A robot arm's shoulder and elbow brackets are U-shaped: one cheek is driven by the servo's horn, and the other needs a bearing at the servo's back, which is this part. From the servo's middle, the back has an 8 mm boss ending at 15 mm, with a 5 mm recess 1 mm deep and an M2 thread in its floor; the cheek begins at 16 mm, is 1.9 mm thick at the shoulder and 1.52 mm at the elbow, and has a 7.4 mm bore. It swings through 100° at up to 360°/s under about 7 N from the outstretched arm, dry and without service, and the surrounding shell leaves room up to 19.5 mm; 4,000 a year are wanted, all alike.

One bush serves both cheeks if it is made for the thicker one. It stays fixed to the servo and the cheek turns on it. Acetal runs dry against aluminium, and 7 N on 7 × 1.5 mm is only 0.7 MPa. At 4,000 a year it is moulded.

A 4.8 mm spigot centres it in the recess. The running part is 7 mm across, which leaves 0.4 mm in the bore, enough for a laser-cut hole. A 10 mm flange, 0.8 mm thick, keeps the cheek on; it begins at 18.2 mm, so the thick cheek has 0.3 mm of end play and the thin one 0.7.

One M2 screw holds it. Its head sinks into a 4.4 mm well with 2 mm of acetal below, so a 6 mm screw has 4 mm of thread. The bush ends at 19 mm, inside the shell.

The model, in FreeCAD:

```python
"""Idler bush."""

import FreeCAD as App
import Part
from FreeCAD import Vector

STOUT = 1.9
MOULD_PLAY = 0.2
CLEAR = {2: 2.2, 2.2: 2.4, 2.6: 2.9}
HORN_FACE = 16
HORN_PILOT = 5
IDLER_FACE = 15
BUSH_D = 7
BUSH_FLANGE = 10
BUSH_SEAT, BUSH_NECK = 16, HORN_FACE + STOUT + 0.3

spigot, top = (HORN_PILOT - MOULD_PLAY) / 2, BUSH_NECK + 0.8
profile = [
    (CLEAR[2] / 2, IDLER_FACE - 1),
    (spigot - 0.3, IDLER_FACE - 1),
    (spigot, IDLER_FACE - 0.7),
    (spigot, IDLER_FACE),
    (BUSH_D / 2 - 0.3, IDLER_FACE),
    (BUSH_D / 2, IDLER_FACE + 0.3),
    (BUSH_D / 2, BUSH_NECK),
    (BUSH_FLANGE / 2, BUSH_NECK),
    (BUSH_FLANGE / 2, top),
    (2.2, top),
    (2.2, BUSH_SEAT),
    (CLEAR[2] / 2, BUSH_SEAT),
]
points = [Vector(r, 0, z) for r, z in profile]
face = Part.Face(Part.makePolygon(points + points[:1]))
bush = face.revolve(Vector(0, 0, 0), Vector(0, 0, 1), 360)

result = bush
Part.show(result)
```
